A driven wheel's shaft runs in two 6001 ball bearings (12 × 28 × 8 mm), and something has to keep their inner rings apart. The shaft is ground to 12 mm. The outer rings are held 5 mm apart by a ring of 24 mm bore. The inner rings' faces end at about 17 mm diameter, and beyond that you would touch the seals.

One M5 screw in the shaft's end clamps wheel, both inner rings and your part against a shoulder, with up to 5 kN. That force must not reach the balls. The part turns with the shaft at 100 rpm, indoors and dry. We build 120 robots a year with two such wheels each, so 240 pieces.

This ring is a strut: it carries the screw's clamping force from one inner ring to the other. Its length is 5 mm, the same as the gap between the outer rings. If it were shorter, the screw would squeeze the balls sideways. The usual ±0.1 mm for turned parts is too coarse here: the two rings could then differ by 0.2 mm, and the bearings' end play is only some hundredths of a millimetre. Order this ring and the outer one at 5 ±0.01 mm.

The bore is 12.1 mm, so it slides over the ground shaft. The outside is 16 mm, inside the 17 mm limit, so it bears on the inner rings alone and runs clear of the 24 mm ring around it. Chamfers of 0.3 mm keep burrs off the bearing faces and leave a seat from 12.7 to 15.4 mm, or 60 mm². At 5 kN that is 84 MPa, which free-cutting steel takes easily. It is turned and bored from bar, then blackened against rust.

The part in FreeCAD (millimetres):

```python
"""Inner spacer."""

import FreeCAD as App
import Part
from FreeCAD import Vector

LEAD_IN = 0.5
SPACER_L = 5
INNER_SPACER = (12.1, 16)


def turned(profile):
    """A body of revolution about z through points (diameter, z)."""
    points = [Vector(d / 2, 0, z) for d, z in profile]
    section = Part.Face(Part.makePolygon(points + points[:1]))
    return section.revolve(Vector(0, 0, 0), Vector(0, 0, 1), 360)


def sleeve_profile(bore, outside, length, edge=LEAD_IN):
    return [(bore + 2 * edge, 0), (outside - 2 * edge, 0), (outside, edge), (outside, length - edge), (outside - 2 * edge, length),
            (bore + 2 * edge, length), (bore, length - edge), (bore, edge)]


spacer = turned(sleeve_profile(*INNER_SPACER, SPACER_L, 0.3))

result = spacer
Part.show(result)
```
